- Two of these hold the axle of a toothed-belt idler and let it move to tension the belt.
- Datum: the axle's middle position; x points to the belt's other pulley.
- Axle: 20 mm diameter, needs ±10 mm of travel along x.
- Base: a flat steel face 92.9 mm below the axle.
- A cross plate, 120 mm high, closes the fork at x = −58 mm. Two screws through it draw the axle back.
- The pair's inner faces are 66 mm apart.
- Load: up to 4 kN of belt pull toward +x, which the cross plate passes to the two cheeks at axle height.
- Dusty shed.
- 360 a year.

The cross plate leans on the cheeks' rear edges with 2 kN each, 92.9 mm above the base. That is 186 N m at the foot. A 10 mm plate, 90 mm long there, has a section modulus of 13,500 mm³ and sees 14 MPa, so the fork stays stiff and the belt keeps its tension.

I laser-cut it from S235 as a plain 90 × 120 mm rectangle. The slot is 20.3 mm wide, so the axle slides without rattling, and 40.3 mm long for the ±10 mm of take-up. Twelve millimetres of steel remain in front of the slot, which keeps it closed, and the axle can't leave the fork if a tension screw breaks.

The straight rear and lower edges are the weld seams to cross plate and base. With no bends or handed features, one cut shape serves both sides.

The part in build123d (millimetres):

```python
"""Fork cheek. The idler's axle slides in the slot to tension the belt."""

from build123d import *

AXLE_HEIGHT = 92.9
FORK_T = 10
FORK_BACK = 58
FORK_NOSE = 32
FORK_H = 120
TAKE_UP = 10
AXLE_D = 20
EYE_PLAY = 0.3

with BuildPart() as cheek:
    with BuildSketch():
        with Locations((-FORK_BACK, -AXLE_HEIGHT)):
            RectangleRounded(FORK_BACK + FORK_NOSE, FORK_H, 2, align=Align.MIN)
        SlotCenterToCenter(2 * TAKE_UP, AXLE_D + EYE_PLAY, mode=Mode.SUBTRACT)
    extrude(amount=FORK_T)

result = cheek.part
```
